- Holds an upright wire spool and its drive on the bed of a wire saw.
- Datum: bed surface, on the spool's axis.
- Drive unit: a 130 mm body points upward. Its 170 mm flange, with four 11 mm holes on a 150 mm circle, bears upward against a seat 360 mm above the bed.
- Below the seat hang a coupling housing of up to 170 mm diameter and a motor 130 mm square, whose 90 mm square end dips 16 mm into a 160 mm hole in the bed.
- The motor's plug points sideways, about 67 mm above the bed, and must be reached. The motor needs cooling air.
- Bed pad: 210 x 262 mm, milled flat, with four M12 threads at 140 x 230 mm.
- Loads: wire pull of 40 N, up to 810 mm above the bed; motor torque up to 43 N m; spool speed up to 3,500 rpm.
- Volume: 80 a year.

A spool at 3,500 rpm shakes its support 58 times a second, so the stand is a closed, heavy shape in grey iron, which also damps. The static load is small: 40 N x 0.81 m = 32 N m at the foot.

The sand casting is a square tube, 206 mm outside with 14 mm walls, open below. The drive goes in from underneath before the stand is set on the bed, and the motor hangs protected in the 178 mm room.

A 30 mm top plate has a 130 mm bore and four M10 threads. Its underside is faced over 172 mm, as the seat for the flange. Bore and seat are machined square to the foot, which holds the spool upright. So the casting has 4 mm of stock under the foot, which is milled off first. Without it, each millimetre milled there would thin the foot and the top plate, as the seat stays 360 mm above the bed.

The outer faces have 1.5° of draft, without which the pattern would tear the sand. The mould parts midway between the two windows, and the draft adds iron toward the parting: 103 mm x tan 1.5° = 2.7 mm at most, on the top plate. The front and back walls, with their rounded corners, gain 2.2 mm. Drawn upright, over 390 mm, it would take 10 mm off the 14 mm walls, or run them into the heads of the foot's screws.

Two opposite windows, 110 x 250 mm, let in air, the plug and a lifting sling. The foot reaches 25 mm beyond the tube at front and back only, with four 13.5 mm holes, and so fits the pad: it is 255 mm long at its sides, and the draft brings it to 260 mm at the parting. From 260 mm it would grow to 265 mm, and overhang the pad's 262 mm.

CAD program (OpenSCAD, mm):

```openscad
// Spool stand.

$fn = 180;

STOCK = 4;
DRAFT = 1.5;  // degrees, in sand
BED_TOP = 280;
HOUSING_D = 130;
FLANGE_D = 170;
FLANGE_PCD = 150;
SPOOL_SEAT_Z = 640;
SPOOL_STAND_FOOT = 22;
SPOOL_STAND_SCREWS = [for (x = [-70, 70], y = [-115, 115]) [x, y]];
CLEAR_M12 = 13.5;

seat = SPOOL_SEAT_Z - BED_TOP;
eps = 0.01;

function circle_of(d, count, start = 0) =
    [for (i = [0 : count - 1]) let (a = start + 360 * i / count) d / 2 * [cos(a), sin(a)]];

module drill(d, start, end, at = [[0, 0]]) {
    for (p = at)
        translate([p[0], p[1], start])
            cylinder(d = d, h = end - start);
}

module oblong(w, h, radius) {
    offset(r = radius)
        square([w - 2 * radius, h - 2 * radius], center = true);
}

// A block with stock under z = 0. The mould parts at x = 0, and the draft adds iron toward it.
module drafted(w, d, top, radius) {
    x = w / 2 - radius;
    y = d / 2 - radius;
    ridge = y + x * tan(DRAFT);
    rise = w / 2 * tan(DRAFT);
    intersection() {
        translate([0, 0, -2 * STOCK])
            linear_extrude(top + 3 * STOCK)
                offset(r = radius)
                    polygon([[x, -y], [x, y], [0, ridge], [-x, y], [-x, -y], [0, -ridge]]);
        translate([0, d, 0])
            rotate([90, 0, 0])
                linear_extrude(2 * d)
                    polygon([[w, rise - STOCK], [w, top - rise], [0, top + rise],
                             [-w, top - rise], [-w, rise - STOCK], [0, -rise - STOCK]]);
    }
}

module spool_stand_casting() {
    difference() {
        union() {
            drafted(206, 255, SPOOL_STAND_FOOT + 2, 10);  // 260 at the parting, within the pad
            drafted(206, 206, seat + 30, 20);
        }
        translate([0, 0, -2 * STOCK])
            linear_extrude(seat + STOCK) oblong(178, 178, 12);
        // windows for plugs, air and a sling
        translate([-110, 0, 160])
            rotate([90, 0, 90])
                linear_extrude(220) oblong(110, 250, 30);
        drill(HOUSING_D - 2 * STOCK, -eps, seat + 30 + STOCK);
    }
}

difference() {
    spool_stand_casting();
    // the foot is milled first, as the reference for bore and seat
    translate([-110, -140, -2 * STOCK])
        cube([220, 280, 2 * STOCK]);
    drill(FLANGE_D + 2, seat - STOCK - eps, seat);
    drill(HOUSING_D, seat - eps, seat + 30 + STOCK);
    drill(10, seat - eps, seat + 30 + STOCK, circle_of(FLANGE_PCD, 4));
    drill(CLEAR_M12, -eps, SPOOL_STAND_FOOT + eps, SPOOL_STAND_SCREWS);
    drill(20, SPOOL_STAND_FOOT, SPOOL_STAND_FOOT + 2 + STOCK, SPOOL_STAND_SCREWS);
}
```
